In a conveyor wetted with saline, this shaft carries a belt drum out from one side of an upright plate, on a single double-row bearing behind that plate. Measured from the bearing's inner face toward the drum, the drum's 20 mm bore starts at 23.1 mm and is 128.5 mm long, an M6 set screw sits at its middle, and a cap that enters the bore by 1 mm closes its end; the other way, the bearing has a 20 mm bore, is 20.6 mm wide and is held by an M20 × 1 nut. Two belts, centred 51 and 123.5 mm out, each pull sideways with about 135 N and pass their drive to each other through the drum, so the shaft only turns along with it; 12 are needed a year.

Saline decides the material: stainless 316, turned from bar and passivated.

The shaft overhangs its bearing, so bending is checked first. At the bearing's face the belts give 135 × (0.051 + 0.1235) = 24 N·m, and a 20 mm section then sees 30 MPa. The bearing's bore can set the diameter.

A 26 mm collar, 23.1 mm long, does two jobs. The nut draws the bearing against one face, and the drum sits against the other. The drum's end of the shaft stops 1.5 mm short of the bore's end, so the cap and its M6 screw clamp the drum and not the shaft.

Little torque passes, so a flat 14 mm long and 1 mm deep under the set screw replaces a key. A 2 mm relief ends the M20 × 1 thread cleanly beside the bearing seat.

The model, in FreeCAD:

```python
"""Drum shaft. z = 0 is the bearing's inner face; the drum lies toward -z, the nut toward +z."""

import FreeCAD as App
import Part
from FreeCAD import Vector

PLATE_T = 9.53
PITCH = {3: 0.5, 4: 0.7, 5: 0.8, 6: 1, 8: 1.25, 10: 1.5, 12: 1.75}
BELT_PLATE_Y = 60
PULLEY_W = 56
BAR_Y, AXLE_COLLAR = -22, 4  # front face of the bars that carry the outer belt's other pulleys
SPACER_L = BELT_PLATE_Y - BAR_Y - PLATE_T
TRACK_STEP = SPACER_L  # from the belt 51 mm out to the one 123.5 mm out
CAP_LAND = 1
SHAFT_D = 20
SHAFT_COLLAR_D = 26
DRUM_BEARING_W = 20.6
SHAFT_THREAD_END = 29


def tap_blind(m, place, depth):
    """The thread's hole and its deeper core hole, going up from place."""
    thread = Part.makeCylinder(m / 2, depth, place)
    core = Part.makeCylinder((m - PITCH[m]) / 2, depth + 3 * PITCH[m], place)
    return thread.fuse(core)


def block(x, y, z):
    """A box between the ends of three spans."""
    return Part.makeBox(x[1] - x[0], y[1] - y[0], z[1] - z[0], Vector(x[0], y[0], z[0]))


def turn(points):
    """Revolves a half section (radius, z) about z."""
    corners = [Vector(r, 0, z) for r, z in points]
    section = Part.Face(Part.makePolygon(corners + corners[:1]))
    return section.revolve(Vector(0, 0, 0), Vector(0, 0, 1), 360)


DRUM_L = TRACK_STEP + PULLEY_W
SHAFT_NECK = 2 * PLATE_T + AXLE_COLLAR  # from the bearing to the wheel
SHAFT_FLAT_R, THREAD_RELIEF = SHAFT_D / 2 - 1, 2


def shaft_end(wheel_l):
    return -SHAFT_NECK - wheel_l + CAP_LAND + 0.5


def shaft_flat(wheel_l):
    return -SHAFT_NECK - wheel_l / 2 - 7, -SHAFT_NECK - wheel_l / 2 + 7


wheel_l = DRUM_L

journal, collar, seat, tip = SHAFT_D / 2, SHAFT_COLLAR_D / 2, DRUM_BEARING_W - 0.4, shaft_end(wheel_l)
part = turn([
    (0, tip),
    (journal - 0.01 - 0.5, tip),
    (journal - 0.01, tip + 0.5),
    (journal - 0.01, -SHAFT_NECK),
    (collar, -SHAFT_NECK),
    (collar, 0),
    (journal, 0),
    (journal, seat - THREAD_RELIEF),
    (journal - 0.8, seat - THREAD_RELIEF),
    (journal - 0.8, seat),
    (journal, seat),
    (journal, SHAFT_THREAD_END - 0.7),
    (journal - 0.7, SHAFT_THREAD_END),
    (0, SHAFT_THREAD_END),
])
part = part.cut(tap_blind(6, Vector(0, 0, tip), 16))
part = part.cut(block((SHAFT_FLAT_R, collar), (-collar, collar), shaft_flat(wheel_l)))

result = part.removeSplitter()
Part.show(result)
```
